- Centre body of a small servo, carrying motor, angle sensor, board and gear axes. 5,000 yearly; −20 to 60 °C.
- Datum: servo underside, mid-length; y lengthwise, z up.
- Covers meet it at z 1.5 and 16.2 (upper cavity 13.5 wide); M1.6 screws at x±5.5, y±15.5.
- Passes a 35.6×15.5 opening.
- y−8.3: motor Ø12, z 1–17, its pilot Ø4 to z 17.5, 3 W heat; Ø3.2 pinion to z 19.2, meshing toward +y; Ø3.02 bush, z 20.5–21.9, inside a turning Ø5.8 bell.
- y−0.8: gear pin Ø1.99, foot z 13.4; gear from z 17.75, its Ø12.9 wheel z 17.95–18.95.
- y 8.8: Ø4 bearing bore from z 20.25, 134 N; sensor beneath, face z 14.9, pilot Ø3.44 to z 16.4, shaft Ø2, M1.6 screws 5.3 to each side along y.
- Output lug (2.4 wide, radius 4.7–5.65, underside z 19.25, neutral −y) stops at ±90°, 123 N.
- Board 13.1×15.6, y 6.4, top z 2.9.
- Lead seal, +y end: 5.8×3.9, flanged inside (7.2 wide, 1.4 thick, to z 6).

Heat and alignment decide this part: 3 W must leave the motor, and three gear axes must stay true to each other. I mill it from 6061-T6 bar, the bays from below and the deck from above, then anodise it with the post and the two reamed seats masked: a 10 µm film would take up the post's 0.01 mm of clearance.

- The motor bore is 12.05 mm, so a thin bond carries heat to the skin. Five 1 mm grooves add surface.
- A 5.5 mm tower over the motor holds the bush and clears the bell by 0.15 mm. Its 1.5 mm high window opens the pinion toward +y.
- The deck stays thick at y −0.8, which gives the pin a 4.3 mm seat. A 1.8 mm hole below vents it.
- The bearing post is 3.99 mm, bored 2.4 mm for the sensor shaft. 134 N acting 1.25 mm above its shoulder bends it at about 31 MPa.
- A stop bar 3 mm thick grows out of the post's foot. Its flat face lies 1.2 mm off the output axis, so the lug lands flat.
- A ledge holds the board, and a notch in the end wall takes the seal.

The part in CadQuery (millimetres):

```python
"""Middle case. Its own z = 0 is the lower seam, 1.5 above the servo's underside; names ending in _Z count from the underside."""

import math
import cadquery as cq

CASE_W = 15.1
CASE_L = 35.1
CORNER_CHAMFER = 0.8
LOWER_SEAM_Z = 1.5
UPPER_SEAM_Z = 16.2
LEAD_IN = 0.3
SLIP = 0.03  # a side, off each spigot
GROOVE_COUNT, GROOVE_PITCH, FIRST_GROOVE_Z = 5, 2.0, 5.4
GROOVE_W, GROOVE_DEPTH = 1.0, 0.2
STAGE_1 = (0.3, 8, 42, 0.06)  # module 0.3 is the finest hob
STAGE_4 = (0.4, 16, 32, 0.015)
OUTPUT_Y = 8.8
MIDDLE_Y = OUTPUT_Y - STAGE_4[0] * (STAGE_4[1] + STAGE_4[2]) / 2
MOTOR_Y = MIDDLE_Y - STAGE_1[0] * (STAGE_1[1] + STAGE_1[2]) / 2
MOTOR_D, MOTOR_L, MOTOR_Z, BOND_GAP = 12.0, 16.0, 1.0, 0.05
MOTOR_FACE_Z = MOTOR_Z + MOTOR_L
MOTOR_PILOT_D = 4.0
DECK_Z, DECK_UNDER_Z = 17.7, 14.9
GEAR_ROOM_W = 13.5
TOWER_D, TOWER_Z, TOWER_ROOM_Z = 5.5, 21.9, 19.6  # the boss over the motor pinion
WINDOW_H, WINDOW_BACK = 1.5, 0.8  # where the first wheel reaches in
POST_Z, POST_SHOULDER_D, POST_BORE_D = 22.5, 4.8, 2.4  # the boss inside the lower bearing
STOP_BAR_L, STOP_BAR_T, STOP_BAR_Z = 11.8, 3.0, 20.05
STOP_FACE_R, STOP_BACK_R, STOP_ROOT_R = 0.3, 2.4, 1.6
PIN_D = 2.0
MIDDLE_PIN_L = 13.8
PIN_TOP_Z = 27.2
PIN_FOOT_Z, PIN_DRILL_D = PIN_TOP_Z - MIDDLE_PIN_L, 1.8
POST_FIT = 0.01
BUSH_D = 3.0
OUTPUT_Z = 20.25
LOWER_BEARING = (4.0, 9.0, 2.5)
LUG_W = 2.4
POT_PILOT_D = 3.5
POT_SEAT_L = 2.0
POT_SCREW_PITCH = 10.6
BAY_W, BAY_FRONT_Y, BAY_REAR_Y, BAY_R, BAY_Z = 12.4, -1.05, 15.9, 2.6, 12.4
POT_ROOM_FRONT_Y = 1.2  # in front of it, the deck stays thick for the middle pin
REBATE_W, REBATE_REAR_Y, REBATE_R, REBATE_Z = 13.3, 14.3, 2.6, 2.2
SEAT_FRONT_Y, LEDGE_W, LEDGE_RELIEF_H = -1.5, 0.45, 0.6
SEAT_Y, SEAT_L = (SEAT_FRONT_Y + REBATE_REAR_Y) / 2, REBATE_REAR_Y - SEAT_FRONT_Y
BOARD_Z = 2.1
BOARD_T = 0.8
LEDGE_Z = BOARD_Z + BOARD_T
SCREW_D = 1.6
SCREW_PITCH_X, SCREW_PITCH_Y = 11.0, 31.0
SCREW_CLEAR_D = 1.8
NOTCH_W, NOTCH_H, END_WALL_T = 5.6, 3.7, CASE_L / 2 - BAY_REAR_Y
FLANGE_RIM, FLANGE_T, FLANGE_R = 0.8, 1.4, 1.1


def up_to(z):
    return z - LOWER_SEAM_Z


def level(z):
    return cq.Workplane("XY", origin=(0, 0, up_to(z)))


def case_block(height):
    return cq.Workplane("XY").rect(CASE_W, CASE_L).extrude(height).edges("|Z").chamfer(CORNER_CHAMFER)


def round_ended(width, square_y, round_y, radius, height):
    """A pocket along Y with two rounded corners at one end and a half circle at the other."""
    centre = round_y - math.copysign(width / 2, round_y - square_y)
    return (
        cq.Workplane("XY")
        .moveTo(-width / 2, centre)
        .lineTo(-width / 2, square_y)
        .lineTo(width / 2, square_y)
        .lineTo(width / 2, centre)
        .threePointArc((0, round_y), (-width / 2, centre))
        .close()
        .extrude(height)
        .edges("|Z")
        .edges(">Y" if square_y > round_y else "<Y")
        .fillet(radius)
    )


def bay(front_y, height):
    return round_ended(BAY_W, front_y, BAY_REAR_Y, BAY_R, height)


def board_seat(height, inset=0.0):
    return (
        cq.Workplane("XY")
        .center(0, SEAT_Y)
        .rect(REBATE_W - 2 * inset, SEAT_L - 2 * inset)
        .extrude(height)
        .edges("|Z")
        .fillet(REBATE_R - inset)
    )


def stop_bar():
    """The output gear's lug meets this bar flat, a quarter turn to each side of neutral."""
    face_y = OUTPUT_Y + LUG_W / 2
    back_y = face_y + STOP_BAR_T
    post_r = POST_SHOULDER_D / 2
    # Centre of the root fillet, and where it meets the post
    root_dy = LUG_W / 2 - STOP_ROOT_R
    root_x = math.sqrt((post_r + STOP_ROOT_R) ** 2 - root_dy**2)
    share = post_r / (post_r + STOP_ROOT_R)
    meet_x, meet_y = root_x * share, OUTPUT_Y + root_dy * share
    return (
        level(DECK_Z)
        .moveTo(-meet_x, meet_y)
        .threePointArc((0, OUTPUT_Y - post_r), (meet_x, meet_y))
        .tangentArcPoint((root_x, face_y), relative=False)
        .lineTo(STOP_BAR_L / 2, face_y)
        .lineTo(STOP_BAR_L / 2, back_y)
        .lineTo(-STOP_BAR_L / 2, back_y)
        .lineTo(-STOP_BAR_L / 2, face_y)
        .lineTo(-root_x, face_y)
        .tangentArcPoint((-meet_x, meet_y), relative=False)
        .close()
        .extrude(STOP_BAR_Z - DECK_Z)
        .edges("|Z and (<X or >X)")
        .edges("<Y")
        .fillet(STOP_FACE_R)
        .edges("|Z")
        .edges(">Y")
        .fillet(STOP_BACK_R)
    )


SCREW_PLACES = [(x * SCREW_PITCH_X / 2, y * SCREW_PITCH_Y / 2) for y in (-1, 1) for x in (-1, 1)]
POT_SCREW_PLACES = [(0, OUTPUT_Y + y * POT_SCREW_PITCH / 2) for y in (-1, 1)]
GROOVE_ZS = [FIRST_GROOVE_Z + k * GROOVE_PITCH for k in range(GROOVE_COUNT)]


def is_rim(edge, z, diameter):
    """Whether the edge is a circle of that diameter at height z."""
    return (
        edge.geomType() == "CIRCLE"
        and abs(edge.Center().z - up_to(z)) < 1e-3
        and abs(2 * edge.radius() - diameter) < 1e-3
    )


case = case_block(up_to(UPPER_SEAM_Z))
land = case_block(GROOVE_W).cut(
    cq.Workplane("XY").slot2D(CASE_L - 2 * GROOVE_DEPTH, CASE_W - 2 * GROOVE_DEPTH, 90).extrude(GROOVE_W)
)
for z in GROOVE_ZS:
    case = case.cut(land.translate((0, 0, up_to(z) - GROOVE_W / 2)))

# The deck is the spigot for the top cover
deck_w = GEAR_ROOM_W - 2 * SLIP
case = case.union(
    level(UPPER_SEAM_Z)
    .center(0, (OUTPUT_Y + MOTOR_Y) / 2)
    .slot2D(OUTPUT_Y - MOTOR_Y + deck_w, deck_w, 90)
    .extrude(DECK_Z - UPPER_SEAM_Z)
)

# Stop bar and bearing post
case = case.union(stop_bar())
case = case.union(
    level(STOP_BAR_Z).center(0, OUTPUT_Y).circle(POST_SHOULDER_D / 2).extrude(OUTPUT_Z - STOP_BAR_Z)
)
case = case.union(
    level(STOP_BAR_Z)
    .center(0, OUTPUT_Y)
    .circle((LOWER_BEARING[0] - POST_FIT) / 2)
    .extrude(POST_Z - STOP_BAR_Z)
    .faces(">Z")
    .edges()
    .chamfer(LEAD_IN)
)

# Tower over the motor pinion, open toward the first wheel
tower = level(DECK_Z).center(0, MOTOR_Y).circle(TOWER_D / 2).extrude(TOWER_Z - DECK_Z)
window = (
    level(DECK_Z)
    .center(0, MOTOR_Y + WINDOW_BACK + TOWER_D / 4)
    .rect(TOWER_D, TOWER_D / 2)
    .extrude(WINDOW_H)
)
case = case.union(tower.cut(window))

# Reamed seats of the tower's bush and of the middle pin, whose hole vents into the bay
case = case.cut(level(TOWER_ROOM_Z).center(0, MOTOR_Y).circle(BUSH_D / 2).extrude(TOWER_Z - TOWER_ROOM_Z))
for diameter, foot in ((PIN_D, PIN_FOOT_Z), (PIN_DRILL_D, BAY_Z - LEAD_IN)):
    case = case.cut(level(foot).center(0, MIDDLE_Y).circle(diameter / 2).extrude(DECK_Z - foot))
case = (
    case.edges()
    .filter(lambda e: is_rim(e, TOWER_Z, BUSH_D) or is_rim(e, DECK_Z, PIN_D))
    .chamfer(LEAD_IN / 2)
)

# Rebate for the bottom cover, the board's seat and ledge, electronics bay and motor bore
case = case.cut(round_ended(REBATE_W, REBATE_REAR_Y, MOTOR_Y - REBATE_W / 2, REBATE_R, up_to(REBATE_Z)))
case = case.cut(board_seat(up_to(LEDGE_Z)))
case = case.cut(board_seat(up_to(LEDGE_Z + LEDGE_RELIEF_H), LEDGE_W))
case = case.cut(bay(BAY_FRONT_Y, up_to(BAY_Z)))
case = case.cut(bay(POT_ROOM_FRONT_Y, up_to(DECK_UNDER_Z)))
for diameter, top in ((MOTOR_D, MOTOR_FACE_Z), (MOTOR_PILOT_D, TOWER_ROOM_Z)):
    case = case.cut(
        cq.Workplane("XY").center(0, MOTOR_Y).circle((diameter + BOND_GAP) / 2).extrude(up_to(top))
    )
case = case.edges().filter(lambda e: is_rim(e, REBATE_Z, MOTOR_D + BOND_GAP)).chamfer(LEAD_IN)

# Seat and tapped holes for the potentiometer
case = case.cut(level(DECK_UNDER_Z).center(0, OUTPUT_Y).circle(POT_PILOT_D / 2).extrude(POT_SEAT_L))
case = case.cut(level(DECK_UNDER_Z).center(0, OUTPUT_Y).circle(POST_BORE_D / 2).extrude(POST_Z - DECK_UNDER_Z))
case = case.cut(
    level(DECK_UNDER_Z).pushPoints(POT_SCREW_PLACES).circle(SCREW_D / 2).extrude(DECK_Z - DECK_UNDER_Z)
)

# Notch for the grommet
case = case.cut(
    cq.Workplane("XY")
    .center(0, CASE_L / 2 - END_WALL_T - 3 * FLANGE_T / 2)
    .rect(NOTCH_W + 2 * FLANGE_RIM, 3 * FLANGE_T)
    .extrude(NOTCH_H + FLANGE_RIM)
    .edges("|Z")
    .fillet(FLANGE_R)
)
case = case.cut(
    cq.Workplane("XY").center(0, CASE_L / 2).rect(NOTCH_W, 2 * (END_WALL_T + FLANGE_T)).extrude(NOTCH_H)
)
case = case.cut(
    cq.Workplane("XY").pushPoints(SCREW_PLACES).circle(SCREW_CLEAR_D / 2).extrude(up_to(UPPER_SEAM_Z))
)

result = case
```
